- Job: joins a robot's controller stack to the fork of its last hinge, and carries the cells between them.
- Datum: x = 0 where the stack's spacers end, x toward the fork, y across, z = 0 at hinge height.
- Spacers: four, M3, on a 30 mm square centred at z = -8.
- Fork: 52 mm wide, with its flat face at x = 16. Its sides take M3 bolts at x = 22.5, z = 13.5 and -21.5, with nuts inside. It is taken out to change cells.
- Battery holder: 52 mm tall, 48 mm wide, 13.7 mm deep from its seat to its top. It stands on two bosses at y = ±20, z = -7, each with an M3 screw and a nut behind. The bosses lift its back 1.5 mm, over the spacers' screws, whose heads are 1.4 mm high. It must fit between this part and the fork's face.
- Floor at z = -34.
- Load: the hinge's 0.40 N m stall torque, through the fork's four bolts.
- Indoors, handled by students; 100 a year.

The cells cover the fork's face, so the only way to hold the fork is by its sides. That makes the part a channel: a web on the spacers and two sides that end in ears.

The depth limits the web. The holder takes 13.7 mm of the 16 mm, which leaves 2.3 mm. I take 2 mm 5052-H32, laser-cut and bent twice, and keep 0.3 mm of clearance.

The sides stand 52.4 mm apart, so the fork slips in with 0.2 mm on each side and the bolts draw the ears onto it. At stall each bolt sees 400 N mm / 35 mm / 2 = 5.7 N. Ears of 4 mm radius round 3.3 mm holes are ample for that, and the sides can be opened into a truss with 3.2 mm slanting bars. The windows start 3.2 mm beyond the bend, so flat metal rests on the die.

The ear holes must line up across the channel, and the holder's holes lie near the bends. Both are drilled after bending.

The model, in FreeCAD:

```python
"""Battery bracket."""

import math
import FreeCAD as App
import Part
from FreeCAD import Vector

SHEET = 2
BEND_R = 2  # one thickness, the least for 5052
BEND_LAND = 3.2  # flat metal between a bend and a window, which lies on the die's shoulder
M3_CLEAR = 3.3
FACE = 52  # side of the square joining face
HALF_LENGTH = 36  # the hinge's axis to the fork's flat face
FACE_Z = -8  # the face's centre lies below the axis
TOP, BOTTOM = FACE_Z + FACE / 2, FACE_Z - FACE / 2
JOIN_PITCH = 30
JOIN_HOLES = [(y * JOIN_PITCH / 2, FACE_Z + z * JOIN_PITCH / 2) for z in (1, -1) for y in (-1, 1)]
BOLT_X = 29.5
UPPER_BOLT_Z, SIDE_BOLT_Z = 13.5, -21.5
SIDE_HOLES = [(BOLT_X, UPPER_BOLT_Z), (BOLT_X, SIDE_BOLT_Z)]
BAY = 16  # from the web's outer side, x = 0, to the fork's flat face
BRACKET_PLAY = 0.2  # on each side of the fork; the bolts draw the ears in
BRACKET_Y = FACE / 2 + BRACKET_PLAY + SHEET
BRACKET_SIDE, BRACKET_EAR_R = 20.5, 4
BRACKET_HOLES = [(BAY + HALF_LENGTH - x, z) for x, z in SIDE_HOLES]
TRUSS_X0, TRUSS_X1, TRUSS_HALF, TRUSS_BAR = SHEET + BEND_R + BEND_LAND, 17, 21.5, 3.2
HOLDER_BOLT_Y = 20
HOLDER_Z = FACE_Z + 1  # the holder's lower end stays 1 off the floor, and its contacts there 1.6
HOLDER_HOLES = [(side * HOLDER_BOLT_Y, HOLDER_Z) for side in (-1, 1)]


def moved(point, by, angle):
    """A point in a side view, so far along a direction."""
    return point[0] + by * math.cos(math.radians(angle)), point[1] + by * math.sin(math.radians(angle))


def rounded_block(x, half_width, radius):
    """A block as high as the face, from x on, with its two upright edges there rounded."""
    block = Part.makeBox(FACE, 2 * half_width, FACE, Vector(x, -half_width, BOTTOM))
    edges = [e for e in block.Edges
             if abs(e.CenterOfMass.x - x) < 0.01 and abs(e.CenterOfMass.z - FACE_Z) < 0.01]
    return block.makeFillet(radius, edges)


def side_prism(points):
    """A side view's polygon, extruded across the whole bracket."""
    corners = [Vector(x, -FACE, z) for x, z in points]
    return Part.Face(Part.makePolygon(corners + corners[:1])).extrude(Vector(0, 2 * FACE, 0))


def side_cylinder(point, radius):
    """A cylinder across the whole bracket, at a point of the side view."""
    return Part.makeCylinder(radius, 2 * FACE, Vector(point[0], FACE, point[1]), Vector(0, -1, 0))


def truss_windows():
    """The windows between the truss's bars, which lean 30 degrees and cross at TRUSS_X1."""
    lean = math.radians(30)
    rise = (TRUSS_X1 - TRUSS_X0) / math.tan(lean)
    half_bar = TRUSS_BAR / 2 / math.sin(lean)  # measured upright
    outlines = [[(TRUSS_X0, FACE_Z + rise - half_bar),
                 (TRUSS_X1 - half_bar * math.tan(lean), FACE_Z),
                 (TRUSS_X0, FACE_Z - rise + half_bar)]]
    for s in (1, -1):
        outlines.append([(TRUSS_X0, FACE_Z + s * (rise + half_bar)),
                         (TRUSS_X0, FACE_Z + s * TRUSS_HALF),
                         (TRUSS_X1, FACE_Z + s * TRUSS_HALF),
                         (TRUSS_X1, FACE_Z + s * half_bar)])
    windows = []
    for outline in outlines:
        window = side_prism(outline)
        windows.append(window.makeFillet(0.6, [e for e in window.Edges if e.BoundBox.YLength > FACE]))
    return windows


def truss():
    """Side view of the battery bracket, from its web to its ears, extruded."""
    upper, lower = BRACKET_HOLES
    side = side_prism([(0, BOTTOM), (TRUSS_X1, BOTTOM), moved(lower, BRACKET_EAR_R, -40), lower,
                       (BRACKET_SIDE, lower[1]), (BRACKET_SIDE, upper[1]), upper,
                       moved(upper, BRACKET_EAR_R, 80), (BRACKET_SIDE, TOP), (0, TOP)])
    ears = [side_cylinder(point, BRACKET_EAR_R) for point in (upper, lower)]
    return side.multiFuse(ears).removeSplitter().cut(truss_windows())


# The folded sheet
bracket = rounded_block(0, BRACKET_Y, BEND_R + SHEET).cut(rounded_block(SHEET, BRACKET_Y - SHEET, BEND_R))
bracket = bracket.common(truss())

holes = [Part.makeCylinder(M3_CLEAR / 2, SHEET + 2, Vector(-1, y, z), Vector(1, 0, 0))
         for y, z in JOIN_HOLES + HOLDER_HOLES]
holes += [side_cylinder(point, M3_CLEAR / 2) for point in BRACKET_HOLES]

result = bracket.cut(holes).removeSplitter()
Part.show(result)
```
